The right outer wing of a drone needs its underside closed from 950 to 2,120 mm from the aircraft's middle, ahead of the aileron. The chord tapers from 560 to 420 mm, the aileron takes the last 130 to 72 mm of it, and the section is at most 3.6% of the chord deep below the chord plane, where the upper skin meets this one at the nose, edge to edge over a 0.3 mm glass tape bonded inside both. Ribs, lengthwise stringers about 50 mm apart, the 12 mm wide carbon cap of the main spar, which takes the bending, at 35% of the chord, and a 2 mm rear spar are glued inside, and with them the part must close the wing against twisting, under an air load of about 0.9 kPa at 4 g. Two servo hatches, 68 mm square, lie flush in it, centred 1,208 and 1,747 mm out and 102 mm ahead of the hinge. We build 100 aircraft a year, flown in sun and rain.

Ribs and stringers already hold the shape, so the skin only has to carry shear and air pressure between them. Formed ASA, 0.6 mm thick, does that at low weight and stands sunlight.

The part is a shallow tray, about 20 mm deep at most, split from the upper skin at the chord plane. That lets it draw straight off its tool.

At the rear it turns up into a low wall ahead of the aileron. The wall lies along the foot of the rear spar and is bonded to it; without this joint the section would be open and would twist easily. It leans by 3 degrees for draft, so the glue there is a thin wedge, and the corner has an inside radius of 2.5 mm.

The two hatch openings are 69.2 mm square, which leaves 0.6 mm all round each hatch.

The part in CadQuery (millimetres):

```python
"""Right lower skin."""

import math
import cadquery as cq


def tan(degrees):
    return math.tan(math.radians(degrees))


def sin(degrees):
    return math.sin(math.radians(degrees))


def cos(degrees):
    return math.cos(math.radians(degrees))


X, Y, Z = cq.Vector(1, 0, 0), cq.Vector(0, 1, 0), cq.Vector(0, 0, 1)
SKIN = 0.6
SKIN_CORNER = 2.5
BOND, FILLED_BOND = 0.1, 0.15  # glue lines: between cut faces, and against a curved or free-formed face
BUTT = 0.08  # half the glue line between the rims of two skins
PLAY = 0.2  # in slots and round tubes
DRAFT = 3
PLY = 2
WING_Z, WING_NOSE, ROOT_CHORD = 677, 1122, 600
TIP_NOSE, TIP_CHORD = 1168, 420
BOOM_X = 582
BOOM_HALF = 36
TIP_X = 2120
PANEL_GAP = 0.3
PANEL_X = BOOM_X + BOOM_HALF + PANEL_GAP
EDGE = 1.2  # half the thickness of a trailing edge
WING_UPPER = [(0, 0), (0.3, 1.35), (1.25, 2.85), (2.5, 4.05), (5, 5.7), (10, 7.85), (20, 10.2), (30, 11.1), (35, 11.2), (40, 11.1), (50, 10.4), (60, 9.1), (70, 7.2)]
WING_LOWER = [(0, 0), (0.3, 0.9), (1.25, 1.7), (2.5, 2.25), (5, 2.9), (10, 3.45), (20, 3.6), (35, 3.1)]
AILERON_X = 950
AILERON_CHORDS = (130, 72)
AILERON_LINKS = (280, 820)  # where each pushrod lies along the hinge
HORN_AFT = 6
LEAN = -5  # of the servo arm at neutral
END_GAP = 3
KNUCKLE = 1.5
HINGE_GAP = KNUCKLE + FILLED_BOND
SERVO_CASE = (20, 40, 37)
SERVO_OUTPUT = 10
ARM_TOP = 7.5
LONG_ARM = 24
BALL_LENGTH = 7
HATCH = 68
HATCH_PLATE = 1.6
HATCH_FRAME = 78
HATCH_GAP = 0.6
HATCH_CASE_X = 10
SERVO_HEIGHT = HATCH_PLATE / 2 + 0.3 + SERVO_CASE[0] / 2
LINK_X = HATCH_CASE_X + ARM_TOP + BALL_LENGTH / 2
HORN_DROP = 11
MIDDLE_LINK = 100


def foil_edges(table, chord, place, wall, end):
    """One side of an aerofoil, nose first, as a spline and a line; place turns (aft, out) into a point."""
    points = [cq.Vector(a * chord / 100, b * chord / 100) for a, b in table]
    tail = cq.Vector(chord, EDGE)
    ways = [cq.Vector(0, 1), (tail - points[-1]).normalized()]
    marks = [math.sqrt(a) for a, _ in table]
    curve = cq.Edge.makeSpline(
        points,
        tangents=[ways[0] * (points[1].y / marks[1]), ways[1] * (marks[-1] * chord / 50)],
        parameters=marks,
        scale=False,
    )
    spots = [curve.positionAt((k / 22) ** 2) for k in range(23)]
    along = [curve.tangentAt((k / 22) ** 2) for k in range(23)]
    inner = [p + cq.Vector(t.y, -t.x) * wall for p, t in zip(spots, along)]
    last = inner[-1] + ways[1] * ((end - inner[-1].x) / ways[1].x)
    path = [place(p.x, p.y) for p in inner]
    ends = [(place(p.x + w.x, p.y + w.y) - place(p.x, p.y)).normalized() for p, w in zip((inner[0], inner[-1]), ways)]
    speeds = [curve.Length() / 22**2 * 0.9, curve.Length() * 2 / 22]
    return [
        cq.Edge.makeSpline(
            path,
            tangents=[e * s for e, s in zip(ends, speeds)],
            parameters=[float(k) for k in range(23)],
            scale=False,
        ),
        cq.Edge.makeLine(path[-1], place(last.x, last.y)),
    ]


def foil_wire(upper, lower, chord, place, wall=0.0, end=None):
    """A whole aerofoil with a round trailing edge; with an end, it is cut off square there."""
    top = foil_edges(upper, chord, place, wall, end or chord - EDGE)
    bottom = foil_edges(lower, chord, lambda aft, out: place(aft, -out), wall, end or chord - EDGE)
    if end:
        heel = cq.Edge.makeLine(top[1].endPoint(), bottom[1].endPoint())
    else:
        heel = cq.Edge.makeThreePointArc(top[1].endPoint(), place(chord - wall, 0), bottom[1].endPoint())
    return cq.Wire.assembleEdges([*top, heel, bottom[1], bottom[0]])


def wing_station(x):
    """Nose y and chord of the outer panel."""
    share = (x - PANEL_X) / (TIP_X - PANEL_X)
    return WING_NOSE + (TIP_NOSE - WING_NOSE) * share, ROOT_CHORD + (TIP_CHORD - ROOT_CHORD) * share


def wing_wire(x, nose, chord, wall=0.0):
    """The room inside the skins ends square."""
    return foil_wire(
        WING_UPPER,
        WING_LOWER,
        chord,
        lambda aft, out: cq.Vector(x, nose + aft, WING_Z + out),
        wall,
        chord - wall - PLAY if wall > 0 else None,
    )


def panel_body(wall=0.0):
    wires = [wing_wire(x, *wing_station(x), wall) for x in (PANEL_X - 10 - wall, TIP_X + 10 + wall)]
    return cq.Workplane(obj=cq.Solid.makeLoft(wires, True))


def foil_point(table, x, nose, chord, z, ahead, way=1):
    """A point on the straight rear part of an aerofoil, ahead of the trailing edge."""
    share, height = table[-1]
    return cq.Vector(x, nose + chord - ahead, z + way * (EDGE + ahead * (height * chord / 100 - EDGE) / (chord * (1 - share / 100))))


# The aileron's frame: its upper face, x along the hinge and y aft; the rest is given in it
root, tip = ((x, *wing_station(x), WING_Z) for x in (AILERON_X + END_GAP, TIP_X - END_GAP))
hinge_root = foil_point(WING_UPPER, *root, AILERON_CHORDS[0])
hinge_tip = foil_point(WING_UPPER, *tip, AILERON_CHORDS[1])
trailing_root = foil_point(WING_UPPER, *root, 0)
frame = cq.Plane(hinge_root, hinge_tip - hinge_root, (hinge_tip - hinge_root).cross(trailing_root - hinge_root))
hinge_length = (hinge_tip - hinge_root).Length

# The face opposite, with its normal pointing down
far, far_tip, far_hinge = (
    frame.toLocalCoords(p)
    for p in (
        foil_point(WING_LOWER, *root, 0, -1),
        foil_point(WING_LOWER, *tip, 0, -1),
        foil_point(WING_LOWER, *root, AILERON_CHORDS[0], -1),
    )
)
far_dir = (far_tip - far).cross(far_hinge - far).normalized()

# The fixed wall ahead of the hinge
wall_angle = math.degrees(math.atan2(-frame.yDir.z, frame.zDir.z)) + DRAFT
hinge = cq.Vector(0, 0, -KNUCKLE)
wall_aft = cq.Vector(0, cos(wall_angle), sin(wall_angle))
wall_up = cq.Vector(0, -sin(wall_angle), cos(wall_angle))


def rear_spar_foot(along):
    """Height of the spar's lower edge up the wall, which stays clear of the skin's corner."""
    face = hinge - wall_aft * (HINGE_GAP + SKIN + BOND) + X * along
    inside = far - far_dir * (SKIN + SKIN_CORNER)
    return max((inside - face + wall_aft * t).dot(far_dir) / wall_up.dot(far_dir) for t in (0, PLY))


def fixed_wall(wall=0.0):
    """The wall ahead of a hinge, looking aft. The lower skin's leans the other way, and is bonded along the foot of the rear spar: this closes the torsion box."""
    start, stop = (
        frame.toWorldCoords(hinge - wall_aft * HINGE_GAP + X * along + wall_up * rear_spar_foot(along))
        for along in (0, hinge_length)
    )
    normal = (Z + Y * tan(DRAFT)).cross(stop - start).normalized()
    return cq.Plane(start - normal * wall, stop - start, normal)


def panel_form(wall=0.0):
    """What lies ahead of the hinge, with the lower skin's rounded corner."""
    behind = cq.Workplane(fixed_wall(wall)).box(4000, 4000, 1000, centered=(True, True, False))
    return panel_body(wall).cut(behind).faces(">Y").edges("<Z").fillet(SKIN_CORNER + SKIN - wall)


def hatch_opening(along):
    """The opening round a servo hatch, square to the skin's pull."""
    inward = -cq.Vector(0, far_dir.y, far_dir.z).normalized()
    aft = inward.cross(X)
    depth = far.z - (cq.Vector(along - LINK_X, 0, far.z) - far).dot(far_dir) / far_dir.z
    skin = cq.Vector(along, 0, depth + abs(far_dir.x) * (HATCH_FRAME / 2 + 4) + SKIN + BOND - HATCH_PLATE / 2)
    # the balls on the horn and on the servo arm
    horn = skin + aft * (HORN_AFT - (skin + Z * KNUCKLE).dot(aft)) - inward * HORN_DROP
    arm = skin + inward * (SERVO_HEIGHT - LONG_ARM * cos(LEAN)) + aft * (LONG_ARM * sin(LEAN))
    slide = (horn - arm).dot(aft) - math.sqrt(MIDDLE_LINK**2 - (horn - arm).dot(inward) ** 2)
    origin = frame.toWorldCoords(skin + aft * (slide - SERVO_OUTPUT) - X * LINK_X)
    return (
        cq.Workplane(cq.Plane(origin, cq.Vector(frame.xDir.x, frame.xDir.y, 0), Z))
        .box(HATCH + 2 * HATCH_GAP, HATCH + 2 * HATCH_GAP, 20)
        .edges("|Z")
        .fillet(3.5)
    )


def make_left_lower_skin():
    # what lies between two stations, below the chord plane
    room = cq.Workplane(origin=(AILERON_X + BUTT, WING_NOSE, WING_Z - BUTT - 100)).box(
        TIP_X - AILERON_X - BUTT, ROOT_CHORD, 100, centered=False
    )
    skin = panel_form().intersect(room).cut(panel_form(SKIN))
    for along in AILERON_LINKS:
        skin = skin.cut(hatch_opening(along))
    return skin


result = make_left_lower_skin().mirror("YZ")
```
